The operator lowers a heavy folding beam by turning a nut down each of two M48x2 posts, and without a stop could run the nut off and drop the beam. This part sits on the post's lower end and must stop the nut after 6 mm of travel; the nut has a recess below its thread, 55 mm across and 18 mm deep, whose floor is 6 mm above the post's end when the beam is right up, and nothing should stick out of that recess. It bears only the push of a nut turned by hand with a pin spanner, and 120 are needed a year.

The stop has to be wider than the thread and narrower than the recess. A disc of 54 mm overlaps the 48 mm thread by 3 mm all round and has 0.5 mm of room at its rim. The nut meets it squarely on a full ring, and its edge on that side is left sharp to keep the ring's width.

It is 8 mm thick because of its screw. An M10 countersunk head sinks 6.2 mm, so in a 6 mm disc it would reach through to the post. With the head flush, everything ends 6 + 8 = 14 mm below the recess's floor and stays inside its 18 mm. A cap head, 10 mm high, would stick out.

A nut run down hard onto the disc drags it round the way that undoes the screw, and the disc has nothing else to hold it. The screw is therefore tightened fully and goes in with medium thread locker, which a hand key can still break when the nut has to come off.

C45 is ample for a hand-turned nut. The disc is turned, drilled and countersunk on the bar, parted off and faced behind.

The model, in CadQuery:

```python
"""Nut keeper. On the post's end, it stops the height nut at the beam's lowest setting.

Drawn upside down: z = 0 is the face that lies on the post's end, and the countersunk face, on top here, looks down.
Its screw is tightened fully, with medium thread locker: the nut drags the disc the way that undoes it.
"""

import cadquery as cq

CLEARANCE = {3: 3.4, 4: 4.5, 5: 5.5, 6: 6.6, 8: 9, 10: 11, 12: 13.5, 16: 17.5, 20: 22}
WASHER_T = 8
KEEPER_D = 54

d = KEEPER_D

result = (
    cq.Workplane("XY")
    .circle(d / 2)
    .extrude(WASHER_T)
    .faces(">Z")
    .edges()
    .chamfer(1)
    .faces(">Z")
    .workplane()
    .cskHole(CLEARANCE[10], 2 * 1.12 * 10, 90)
)
```
